- The rear half of a planet carrier in a robot joint; holds three planet pins and the rear output bearing. One per joint, 2,000 a year.
- All depths are from the joint's output face, rearward.
- Flange posts: 30.39 mm outside, end at depth 12.7, M2 threads at radius 12.25 and 60/180/300°. Screw heads are 3.8 wide and 2 high.
- Pins: foot 3.01 mm, shoulder at depth 12.7, radius 11.25, 0/120/240°. Each pushes 47 N sideways at peak.
- Planet gears end at depth 11.
- Bearing: bore 35, depth 11.2 to 16.2, inner ring 38 outside. The plate must hold it from behind.
- Motor rotor: a 9.4 mm nose spins through the centre; its disc starts at depth 17.4.
- Grease must stay on the gear side. Indoor air, -20 to 50 °C.

Everything here hangs on concentricity: the bearing seat and the recess for the posts are turned in one chucking. The recess is 30.4 mm, 0.005 mm a side over the posts, and 1.5 mm deep. The pin holes are reamed to 3 mm, so the pins press in by about 0.01 mm up to their shoulders.

The plate is turned from 7075-T6 bar, which takes the press fits in a web only 1.8 mm thick. The journal is 35.01 mm, and a 36.8 mm lip behind it stops the inner ring without reaching the balls.

The web lies at the bottom of a cup. Screw heads end at depth 16.5 and the cup's rim at 16.9, so nothing stands out toward the rotor disc, which is 0.5 mm further back. The centre bore is 10.2 mm. That leaves 0.4 mm round the spinning nose, a narrow gap that holds back grease without a rubbing seal.

The part in CadQuery (millimetres):

```python
"""Carrier plate."""

import math
import cadquery as cq

SEAM_EDGE = 0.1
LEAD_IN = 0.3
M2_CLEAR = 2.2
PILOT_EDGE = 0.2
POST_R = 12.25
POST_ANGLE = 60
OUTPUT_BEARING = (35, 44, 5, 38, 41.8, None)  # 6707ZZ C3
PLANET_BEARING = (3, 10, 4, 5.2, None, (11.5, 1))  # F623ZZ
JOURNAL_PRESS = 0.01
JOURNAL_R = (OUTPUT_BEARING[0] + JOURNAL_PRESS) / 2
BEARING_W = OUTPUT_BEARING[2]
PIN_D = PLANET_BEARING[0]
FACE_WIDTH = PLANET_BEARING[2]
MODULE = 0.3
PLANET_PLAY = 0.2
SUN_TEETH = 15
PLANET_TEETH = 60
ORBIT_R = MODULE * (SUN_TEETH + PLANET_TEETH) / 2
FRONT_BEARING_Z = 1.8
GEAR_FRONT = FRONT_BEARING_Z + BEARING_W
GEAR_REAR = GEAR_FRONT + FACE_WIDTH + 2 * PLANET_PLAY
STACK_END = GEAR_REAR + BEARING_W
PLATE_RECESS_R = 15.2
POST_END = 12.7
PLATE_BORE_R, PLATE_WEB_Z, PLATE_CUP_R, PLATE_LIP_R, PLATE_END = 5.1, 14.5, 16.2, 18.4, 16.9
PIN_MOUTH = 3.4
CARRIER_PLATE = [(PLATE_RECESS_R, GEAR_REAR, PILOT_EDGE), (JOURNAL_R, GEAR_REAR, LEAD_IN), (JOURNAL_R, STACK_END), (PLATE_LIP_R, STACK_END),
                 (PLATE_LIP_R, PLATE_END, SEAM_EDGE), (PLATE_CUP_R, PLATE_END), (PLATE_CUP_R, PLATE_WEB_Z), (PLATE_BORE_R, PLATE_WEB_Z, LEAD_IN),
                 (PLATE_BORE_R, POST_END), (PLATE_RECESS_R, POST_END)]


def contour(corners):
    """The points of a turned outline, with its chamfers cut."""
    points = []
    for k, (r, z, *size) in enumerate(corners):
        if not size:
            points.append((r, z))
            continue
        for other in (corners[k - 1], corners[(k + 1) % len(corners)]):
            share = size[0] / math.dist((r, z), other[:2])
            points.append((r + (other[0] - r) * share, z + (other[1] - z) * share))
    return points


def half_section(corners):
    return cq.Workplane("XZ").polyline(contour(corners)).close()


def facing_front(depth):
    """A face that looks toward the flange."""
    return cq.Workplane(cq.Plane(origin=(0, 0, depth), xDir=(1, 0, 0), normal=(0, 0, -1)))


plate = (
    half_section(CARRIER_PLATE)
    .revolve(360, (0, 0, 0), (0, 1, 0))
    .copyWorkplane(facing_front(POST_END))
    .polarArray(ORBIT_R, 0, 360, 3)
    .cskHole(PIN_D, PIN_MOUTH, 90)
    .copyWorkplane(facing_front(POST_END))
    .polarArray(POST_R, POST_ANGLE, 360, 3)
    .hole(M2_CLEAR)
)

result = plate
```
